Ground cover for a telescope's slit in a satellite's radiator plate; removed before flight.

- Two slits need one each: an upper and a lower one. The same part should serve both.
- Datum: middle of the screw pattern on the plate's face.
- Slit: 40 mm wide and 192 mm long. Its centre lies 8 mm below the datum on the upper slit, and 8 mm above it on the lower.
- Plate: 4 mm thick, with M4 threads right through at x = ±30, y = ±84 mm.
- The plate ends 104 mm above the datum on the upper slit, and 94 mm below it on the lower. A cover may overhang these edges; the space in front is free.
- Screws must not reach more than 4 mm into the plate.
- It must keep out dust and fingers, and nobody may overlook it before launch.
- Load: handling only, in a clean room.
- Two a year.

The slit is off-centre by 8 mm, up on one and down on the other. A symmetrical plate covers both if it is long enough: 192 + 2 x 8 = 208 mm, plus 10 mm of lap at each end, makes 228 mm. Only at the lower slit's lower end is the lap less: the slit ends 88 mm below the datum and the plate 94 mm, which leaves 6 mm and still closes it. The cover overhangs the plate by 20 mm there, and by 10 mm at the top of the upper slit, where nothing is in its way. In width, 80 mm laps the 40 mm slit by 20 mm a side and takes in the screws.

It is laser-cut from 2 mm sheet of 5052-H32, stiff enough for a hand and light to take off. With M4 x 6 screws, 2 mm of cover leaves 4 mm of thread, which is the limit itself: with a screw 0.24 mm long and a sheet 0.1 mm thin, both within tolerance, a tip would come out 0.3 mm behind the plate. So each head gets an M4 washer, 0.8 mm thick. That leaves 3.2 mm of thread, enough for handling, and no tip comes out.

The four holes are 4.5 mm, and the corners have a radius of 3 mm so they don't catch gloves. Red paint marks it as something to remove.

CAD program (build123d, mm):

```python
"""Outer slit cover."""

from build123d import *

CLEAR = {3: 3.4, 4: 4.5, 5: 5.5, 6: 6.6, 8: 9, 10: 11}
SLIT_COVER = (80, 228, 2)
SLIT_SCREWS = [(x, z) for x in (-30, 30) for z in (-84, 84)]


def plate(width, height, thickness, corner=0, drilled=()):
    """A flat rectangle standing on z = 0; drilled: (pattern, diameter) pairs."""
    with BuildPart() as part:
        with BuildSketch():
            RectangleRounded(width, height, corner) if corner else Rectangle(width, height)
            for pattern, d in drilled:
                with Locations(*pattern):
                    Circle(d / 2, mode=Mode.SUBTRACT)
        extrude(amount=thickness)
    return part.part


result = plate(*SLIT_COVER, 3, [(SLIT_SCREWS, CLEAR[4])])
```
